A robotic mower's cutter motor hangs in a round cup that moves up and down through a hole in the sealed chassis. This part closes the gap between them.

- Datum: cup axis, and the chassis collar's top face.
- Collar: bore radius 50.8; a ring clamps down on the face from radius 51 to 54, with free room out to 58.
- Cup: outside radius up to 37. Its flat underside is 50 mm below the datum at mid-height, and a guard clamps up against it. Six 5.3 mm bosses stand there on radius 30; inside radius 23 lie screw heads.
- Both clamps close to 1.4 mm, with a 0.35 mm ridge on one face.
- Travel: 20 mm up and 20 mm down from mid-height, a few times a season.
- Hosed from below (IPX5), with grass juice, sun and frost.
- 30,000 a year.

The gap is only about 14 mm wide and the travel is 40 mm, so the wall has to fold. EPDM stands water, ozone and frost and stays soft.

It is moulded at mid-height, so it is stretched or squeezed by no more than 20 mm. Folds run between radius 41 and 48, which leaves about 3 mm to the collar and 4 mm to the cup. Along the folds the wall measures about 76 mm. At the lowest setting the flanges are 71 mm apart, so the folds open but never pull straight.

The wall is 1.4 mm throughout. That suits both clamps, where the ridge bites in by a quarter of the thickness. The lower flange reaches in to radius 25 and has six 5.6 mm holes that drop over the cup's bosses and locate it.

It is pressed in two halves round a core. The core leaves by the wide upper end, and the inner folds stretch by about a seventh to pass it.

The model, in OpenSCAD:

```openscad
// Cutter bellows, drawn at mid-height. z runs up the cup's axis from the ground, so the datum, the collar's top face, is at z = 120.

$fn = 144;

GUARD_SCREW_R = 30;
CUP_Z = 70;
COLLAR_R = 51;
COLLAR_Z = 120;
BELLOWS_WALL = 1.4;
FOLD_R = 0.6;       // inside a fold
FOLD_STEPS = 8;

function unit(v) = v / norm(v);
function left(v) = [-v.y, v.x];

// The arc of a fold at p, on the left (way = 1) or right (way = -1) of the line.
function fold(p, before, after, way, thick) =
    let (
        turn = atan2(cross(before, after), before * after),
        middle = p + unit(after - before) * (FOLD_R + thick / 2) / cos(turn / 2),
        r = FOLD_R + (turn * way < 0 ? thick : 0),
        first = atan2(before.y, before.x) - 90 * sign(turn)
    )
    [for (i = [0:FOLD_STEPS])
        let (a = first + turn * i / FOLD_STEPS)
        middle + r * [cos(a), sin(a)]];

function side(line, way, thick) =
    let (
        n = len(line),
        ways = [for (k = [0:n - 2]) unit(line[k + 1] - line[k])]
    )
    [
        line[0] + left(ways[0]) * way * thick / 2,
        for (k = [1:n - 2]) each fold(line[k], ways[k - 1], ways[k], way, thick),
        line[n - 1] + left(ways[n - 2]) * way * thick / 2
    ];

function reversed(list) = [for (k = [len(list) - 1:-1:0]) list[k]];

// A thin wall along a line (radius, z), with round folds, turned about z.
module pleated(line, thick) {
    rotate_extrude()
        polygon(concat(side(line, -1, thick), reversed(side(line, 1, thick))));
}

module circle_of(radius, count, first = 0) {
    for (k = [0:count - 1])
        rotate([0, 0, first + 360 * k / count])
            translate([radius, 0, 0])
                children();
}

low = CUP_Z - BELLOWS_WALL / 2;
high = COLLAR_Z + BELLOWS_WALL / 2;
folds = [for (k = [1:8]) [k % 2 == 1 ? 48 : 40.5, CUP_Z + 5 + 5 * k]];

difference() {
    pleated(concat([[25, low], [40, low]], folds, [[48, high], [COLLAR_R + 4, high]]), BELLOWS_WALL);

    // guard screws
    circle_of(GUARD_SCREW_R, 6, 30)
        translate([0, 0, low - 2])
            cylinder(d = 5.6, h = 4);
}
```
